On the lid of a test furnace, one block has to hold three upright things that hang down into the hot tube. Datum: the lid's centre and top face.

On a line 26 mm from the centre stand a 2 mm rod, in the middle, which carries the specimen pan; a 1 mm thermocouple, 5 mm to one side; and a 4 mm slider with a second thermocouple, 5 mm to the other. Rod and first thermocouple are set to a gauged depth and stay there. The slider is moved at every test and locked by an M3 thumb screw with an 11 mm head.

All three pass through a slot in the lid, 16 mm long and 6 mm wide. Fixing is from below, by two M3 × 6 screws through 1.5 mm sheet, 39 mm out and 6 mm either side. The lid's 25 mm opening must stay clear; gas at up to 450 °C leaves by it. Pan, rod and specimen weigh under 30 g. We make 180 a year.

With under 30 g to hold, heat and access matter more than strength. The block is mild steel, sawn from bar to 26 × 20 × 18 mm, drilled and tapped in a jig, and blackened.

It covers the slot with 2 mm to spare at each end, and its inner face stops 5.5 mm short of the opening. The upright holes are 2.1 mm for the rod, 1.6 mm for the thermocouple and 4.1 mm for the slider, with at least 1.9 mm of metal between them.

Each has its own M3 clamp thread, 13 mm above the lid, so the thumb screw's head turns 7.5 mm clear of it. The two outer threads come in from the sides. The rod's comes from the end that faces the opening, where it has 7 mm of thread.

Nothing in the block keeps the furnace's heat from the thumb screw, which is bare metal and can burn the fingers that turn it at every test. It must be turned only in heat-proof gloves, and the tester's instructions must say so.

The fixing threads are 6 mm deep in 8 mm holes; the screws reach 4.5 mm in, one and a half diameters.

The model, in FreeCAD:

```python
"""Holder block."""

from math import radians, tan

import FreeCAD as App
import Part
from FreeCAD import Vector

HOLDER_BLOCK, HOLDER_BLOCK_X, CLAMP_Z = (26, 20, 18), -31, 13
PILOT_BLOCK_X = 21.5
BLOCK_SCREWS = [(-39, -6), (-39, 6), (PILOT_BLOCK_X, -6), (PILOT_BLOCK_X, 6)]
BLOCK_TAP, BLOCK_DRILL = 6, 8
ROD_D = 2
ROD_X = -26
SENSOR_Y = 5
SENSOR_HOLE = 1.6
SLIDER_D = 4
POINT = tan(radians(31))  # rise of a drill's point for each millimetre of radius


def tapped(d, pitch, thread, depth):
    """What a drill and a tap take away above z = 0, with the drill's point."""
    drill = (d - pitch) / 2
    profile = Part.makePolygon([
        Vector(0, 0, 0),
        Vector(d / 2, 0, 0),
        Vector(d / 2, 0, thread),
        Vector(drill, 0, thread),
        Vector(drill, 0, depth),
        Vector(0, 0, depth + drill * POINT),
        Vector(0, 0, 0),
    ])
    return Part.Face(profile).revolve(Vector(0, 0, 0), Vector(0, 0, 1), 360)


HOLDER_HOLES = [(-SENSOR_Y, SENSOR_HOLE), (0, ROD_D + 0.1), (SENSOR_Y, SLIDER_D + 0.1)]

length, width, height = HOLDER_BLOCK
block = Part.makeBox(
    length, width, height, Vector(HOLDER_BLOCK_X - length / 2, -width / 2, 0)
)
for y, d in HOLDER_HOLES:
    block = block.cut(Part.makeCylinder(d / 2, height, Vector(ROD_X, y, 0)))

# clamp screws, from both sides and from the end
for side in (-1, 1):
    block = block.cut(
        Part.makeCylinder(
            1.5,
            width / 2 - SENSOR_Y,
            Vector(ROD_X, side * width / 2, CLAMP_Z),
            Vector(0, -side, 0),
        )
    )
block = block.cut(
    Part.makeCylinder(
        1.5,
        HOLDER_BLOCK_X + length / 2 - ROD_X,
        Vector(ROD_X, 0, CLAMP_Z),
        Vector(1, 0, 0),
    )
)

for x, y in BLOCK_SCREWS[:2]:
    block = block.cut(tapped(3, 0.5, BLOCK_TAP, BLOCK_DRILL).translated(Vector(x, y, 0)))

result = block
Part.show(result)
```
